This is the flexing toothed sleeve of a 100:1 strain wave gear: it carries 28 N m at every start and 54 N m momentarily while a cam lifts it 0.15 mm, twice a turn, at 2,000 rpm for 8,000 hours. From the bearing ring's rear face, to which it bolts, a 34 x 6 mm flexible bearing sits inside it centred 18.1 mm forward, and a rigid ring of 202 teeth, module 0.175, 35.19 mm over the tips, surrounds it from 13.1 to 21.6 mm; on the way it passes a 51 mm bore, then from 1.4 mm a 36 mm bore that turns against it. Eight M3 bolts, evenly spaced, and two opposite M3x8 screws, each midway between two bolts, clamp it on a 64 mm circle, against a link with a 70 mm pilot and a 48 mm spigot, 2 mm high; 3,000 are needed a year by a shop whose hobs end at module 0.3 and which has no mandrels.

Two teeth fewer than the rigid ring makes 200. Tips at 35.17 mm let the round sleeve slide in. A thick rim takes the bolts, and a 0.27 mm diaphragm and tube do the bending. Shear in the tube at 54 N m is 54,000 / (2π × 17.13² × 0.27) = 108 MPa.

The duty is about 2 × 10⁹ bends, so the steel is 42CrMo4 hollow bar, bought at 38 to 42 HRC and peened after cutting. No quench follows to distort the teeth.

Without a mandrel, the outside is turned and toothed by ring dies while the wall is thick; then it is bored thin and the bore ground to 33.998 mm, a light push fit on the bearing. The teeth are full over 5 mm at the mouth and run out over the next 5.4 mm. The wall under their roots is 0.34 mm.

Fillets join tube, diaphragm and rim. A 50.98 mm spigot, 0.8 mm high, centres the rim in the 51 mm bore.

The model, in build123d:

```python
"""Flexspline. Thick rim with its spigot, thin diaphragm and tube, 200 teeth at the mouth.
Origin in the rim's rear face, mouth up; the bearing ring's rear face lies at z = 2.4."""

import math
from build123d import *

UNIT_D = 70
EDGE, FINE_EDGE = 0.4, 0.2
BOLT_HOLE_D = 3.5
MODULE = 0.175
FLEX_TEETH = 200
FLANK_R, FLANK_ANGLE, DEDENDUM = 0.135, 7, 0.16  # S-shaped flanks: a round head, a short straight at this angle, a fully round root
FLEX_TIP_D = 35.17
BROACH_RELIEF = 0.04  # a broach's own roots stand this far clear of the turned tips, on diameter
RIM_H, RECESS_D, RECESS_FILLET = 2.4, 48, 0.8
FLEX_LENGTH, KNEE_R = 23.8, 1.2
FLEX_WALL, FLEX_FACE, FLEX_TAPER, MOUTH_EDGE = 0.27, 5, 7, 0.1
FLEX_GRIP = 0.002  # the ground bore is paired with its bearing, 0 to 0.005 tight: a push of 60 N at most
RIM_SPIGOT_H = 0.8  # the diaphragm stands on a spigot, which centres the rim in the outer ring's ground bore
DIAPHRAGM_Z = RIM_H + RIM_SPIGOT_H
OUTER_PCD, OUTER_BOLTS, REAR_SCREWS = 64, 8, 2
OUTER_BOLT_START = 180 / OUTER_BOLTS
OUTER_BORE = 51
SPIGOT_PLAY = 0.02
WAVE_D = 34
WAVE_SET_BACK = 0.3
FLEX_BORE = WAVE_D - FLEX_GRIP
FLEX_TOOTHING = FLEX_TEETH, FLEX_TIP_D + BROACH_RELIEF, 180 / FLEX_TEETH
ON_END = (Align.CENTER, Align.CENTER, Align.MIN)


def polar(radius, angle):
    return radius * math.cos(math.radians(angle)), radius * math.sin(math.radians(angle))


def ring_of(pcd, count, start=0):
    return [polar(pcd / 2, start + 360 * k / count) for k in range(count)]


OUTER_BOLT_PLACES = ring_of(OUTER_PCD, OUTER_BOLTS, OUTER_BOLT_START)
REAR_SCREW_PLACES = ring_of(OUTER_PCD, REAR_SCREWS)


def tooth_gaps(count, tip_d, start, steps=2, stock=0.0):
    """Points on the three arcs of each tooth gap (head, root, head), in order round the ring; the first gap lies at the angle start.
    The teeth point from the pitch circle toward tip_d. With stock, the gaps are that much shallower."""
    pitch_r, half_gap, lean = MODULE * count / 2, math.pi * MODULE / 4, math.radians(FLANK_ANGLE)
    addendum = tip_d / 2 - pitch_r
    tip_lean = math.asin(math.sin(lean) + abs(addendum) / FLANK_R)
    root_r = (half_gap - DEDENDUM * math.tan(lean)) * math.cos(lean) / (1 - math.sin(lean))
    head_leans = [tip_lean + (lean - tip_lean) * k / steps for k in range(steps + 1)]
    root_leans = [lean + (math.pi - 2 * lean) * k / steps for k in range(steps + 1)]
    head = [(FLANK_R * (math.sin(a) - math.sin(lean)), half_gap + FLANK_R * (math.cos(lean) - math.cos(a))) for a in head_leans]
    root = [(root_r * (1 - math.sin(a)) - DEDENDUM, root_r * math.cos(a)) for a in root_leans]
    arcs = head, root, [(height, -across) for height, across in reversed(head)]

    def place(k, height, across):
        radius = pitch_r + math.copysign(1, addendum) * (height + stock)
        return polar(radius, start + 360 * k / count - math.degrees(across / radius))

    return [[place(k, *point) for point in arc] for k in range(count) for arc in arcs]


def tooth_ring(*sizes):
    """The face inside those gaps; straights join the arcs, along the flanks and across the tips."""
    arcs, edges = tooth_gaps(*sizes), []
    for arc, following in zip(arcs, arcs[1:] + arcs[:1]):
        edges += [Edge.make_three_point_arc(*arc), Edge.make_line(arc[-1], following[0])]
    return Face(Wire(edges))


# Round, as it comes off the machines; the wave generator springs the mouth oval and the teeth into mesh
bore, tube, tip, spigot = FLEX_BORE / 2, FLEX_BORE / 2 + FLEX_WALL, FLEX_TIP_D / 2, (OUTER_BORE - SPIGOT_PLAY) / 2
rim, recess, floor, teeth_z = UNIT_D / 2, RECESS_D / 2, DIAPHRAGM_Z - FLEX_WALL, FLEX_LENGTH - FLEX_FACE
with BuildPart() as part:
    with BuildSketch(Plane.XZ) as half:
        Polygon((recess + FINE_EDGE, 0), (rim - EDGE, 0), (rim, EDGE), (rim, RIM_H - FINE_EDGE), (rim - FINE_EDGE, RIM_H),
                (spigot, RIM_H), (spigot, DIAPHRAGM_Z - FINE_EDGE), (spigot - FINE_EDGE, DIAPHRAGM_Z), (tube, DIAPHRAGM_Z),
                (tube, teeth_z - FLEX_TAPER), (tip, teeth_z), (tip, FLEX_LENGTH - MOUTH_EDGE), (tip - MOUTH_EDGE, FLEX_LENGTH),
                (bore + MOUTH_EDGE, FLEX_LENGTH), (bore, FLEX_LENGTH - WAVE_SET_BACK), (bore, floor), (recess, floor), (recess, FINE_EDGE), align=None)
        for corner, radius in (((bore, floor), KNEE_R), ((tube, DIAPHRAGM_Z), KNEE_R - FLEX_WALL), ((recess, floor), RECESS_FILLET)):
            fillet(half.vertices().sort_by_distance(corner)[0], radius)
    revolve(axis=Axis.Z)
    with Locations(*OUTER_BOLT_PLACES, *REAR_SCREW_PLACES):
        Cylinder(BOLT_HOLE_D / 2, RIM_H, align=ON_END, mode=Mode.SUBTRACT)
        Cone(BOLT_HOLE_D / 2 + FINE_EDGE, BOLT_HOLE_D / 2, FINE_EDGE, align=ON_END, mode=Mode.SUBTRACT)
    with BuildSketch(Plane.XY.offset(FLEX_LENGTH)):
        Circle(tip + 1)
        add(tooth_ring(*FLEX_TOOTHING), mode=Mode.SUBTRACT)
    extrude(amount=-(FLEX_FACE + FLEX_TAPER), mode=Mode.SUBTRACT)

result = part.part
```
